- Closes the outer face of a robotic mower's drive wheel and hides its axle nut. It comes off without special tools when the wheel is serviced.
- Datum: wheel axis, and z outward from the wheel's inner face.
- Recess: radius 70.3 mm, with a seat at z 32.5. Five slots, each 9° wide, pass through the seat from radius 67.2 mm outward. Behind it, at z 22, a ledge faces inward.
- The axle ends at z 31, and the dished web round the nut lies at z 22.
- Five pairs of ribs rise to z 29.3. Each pair runs from ±9.6 mm off its centre line at radius 22 to ±11.7 mm at radius 58. Seen from outside, the middle of each slot lies 18° anticlockwise from a pair's centre line. The ribs should be hidden; the pockets between pairs may show.
- The mower's side allows z 42 at most.
- Sun, rain, knocks from edging stones; 40,000 a year.

It is a visible part in the sun that must snap in and out, so it is moulded in ASA.

Five spokes, 21 mm wide near the hub and about 27 mm at the rim, cover the pairs of ribs and leave the pockets open. Each is hollow beneath, with a shallow sunk panel on top. The centre rises to z 40.5, clear of the axle's end, and a thin collar reaches down to z 22.5 to hide the nut.

Five hooks pass through the wheel's slots and catch its ledge. Each is 1.8 mm thick at the root, and its barb lies 11.3 mm down. It bends 0.8 mm on the way in, a strain of 1.5 × 1.8 × 0.8 / 11.3² = 1.7%. The barb's back slopes at about 45°, so the cover can be prised off.

The rim has a radius of 70 mm and does not overhang the barbs, which reach 71.1 mm. The mould half above can therefore form them without slides.

The model, in CadQuery:

```python
"""Wheel cover."""

from math import hypot, radians, tan
import cadquery as cq

SPOKES = 5
SPOKE_R = 65
CAP_R, CAP_RING_R, CAP_SEAT, CAP_LOW, CAP_WALL = 70, 52, 32.5, 29.5, 2.2
HOOK_Z, HOOK_ARC, HOOK_BARB, HOOK_RAMP, HOOK_TURN = 22, 8, 1.1, 0.8, 18  # the ramp lets the cover be prised off
SPOKE = [(14, 10.5), (SPOKE_R, 13.4, 12)]  # half widths at the root and the rounded tip
DISH_Z = 22


def lean(height, draft):
    return abs(height) * tan(radians(draft))


def sketch(grow=0):
    """The outline of a spoke, moved outward all round."""
    (root, root_v), (tip, tip_v, radius) = SPOKE
    slope = (tip_v - root_v) / (tip - root)
    side = grow * hypot(1, slope)
    root_v += side - grow * slope
    tip_v += side + grow * slope
    root, tip = root - grow, tip + grow
    return (
        cq.Sketch()
        .polygon([(root, -root_v), (tip, -tip_v), (tip, tip_v), (root, root_v), (root, -root_v)])
        .vertices(">X")
        .fillet(radius + grow)
    )


def drafted(start, end, draft, grow=0):
    """Extrudes the spoke's outline from start to end; it narrows by the draft."""
    far = sketch(grow - lean(end - start, draft)).moved(cq.Location(cq.Vector(0, 0, end - start)))
    return cq.Workplane("XY", origin=(0, 0, start)).placeSketch(sketch(grow), far).loft(ruled=True)


def turned(profile, arc=360, start=0):
    """Revolves a profile (r, z, radius) about z."""
    face = cq.Sketch().polygon([c[:2] for c in [*profile, profile[0]]])
    for r, z, radius in [c for c in profile if len(c) > 2]:
        face = face.reset().vertices(cq.selectors.NearestToPointSelector((r, z, 0))).fillet(radius)
    ring = cq.Workplane("XZ").placeSketch(face.reset()).revolve(arc, (0, 0, 0), (0, 1, 0))
    return ring.rotate((0, 0, 0), (0, 0, 1), start)


HOOK_STARTS = [HOOK_TURN + 360 / SPOKES * k - HOOK_ARC / 2 for k in range(SPOKES)]

# a sunk panel inside a narrow rim
arm = drafted(CAP_LOW, 37.8, 8).cut(drafted(37.8, 37.2, 35, -2.6))

cover = turned([(CAP_RING_R, CAP_LOW), (CAP_R, CAP_LOW), (CAP_R, CAP_SEAT), (CAP_R - 0.1, 35.4, 0.8), (66, 35.4, 6), (CAP_RING_R + 0.1, 31.8, 0.6)])
for k in range(SPOKES):
    cover = cover.union(arm.rotate((0, 0, 0), (0, 0, 1), 360 / SPOKES * k))
cover = (
    cover
    .union(turned([(0, CAP_LOW), (27, CAP_LOW), (25.5, 35, 1), (22, 35.5), (20, 40.5, 1.2), (16.5, 40.5), (15.7, 39.2), (14, 39.2), (13.2, 40.3), (0, 40.3)]))
    .cut(turned([(CAP_RING_R + 1.5, CAP_LOW), (65.5, CAP_SEAT), (CAP_R + 1, CAP_SEAT), (CAP_R + 1, CAP_LOW)]))
    .cut(turned([(0, CAP_LOW), (24.6, CAP_LOW), (23.6, 33), (20.3, 33.6), (18.6, 37.4), (0, 37.4)]))
)
hollow = drafted(CAP_LOW, 35.3, 8, -CAP_WALL)
for k in range(SPOKES):
    cover = cover.cut(hollow.rotate((0, 0, 0), (0, 0, 1), 360 / SPOKES * k))
cover = cover.union(turned([(18.9, DISH_Z + 0.5), (20.1, DISH_Z + 0.5), (20.3, 37.6), (18.6, 37.6)]))  # a collar that hides the nut
for start in HOOK_STARTS:
    cover = cover.union(
        turned([(CAP_R - 1.8, CAP_SEAT), (CAP_R, CAP_SEAT), (CAP_R + 0.1, HOOK_Z + 0.1), (CAP_R + HOOK_BARB, HOOK_Z - HOOK_RAMP), (CAP_R + HOOK_BARB - 0.05, HOOK_Z - HOOK_RAMP - 0.4),
                (CAP_R - 0.3, HOOK_Z - 3.4), (CAP_R - 1.3, HOOK_Z - 3.4)], arc=HOOK_ARC, start=start)
    )

result = cover
```
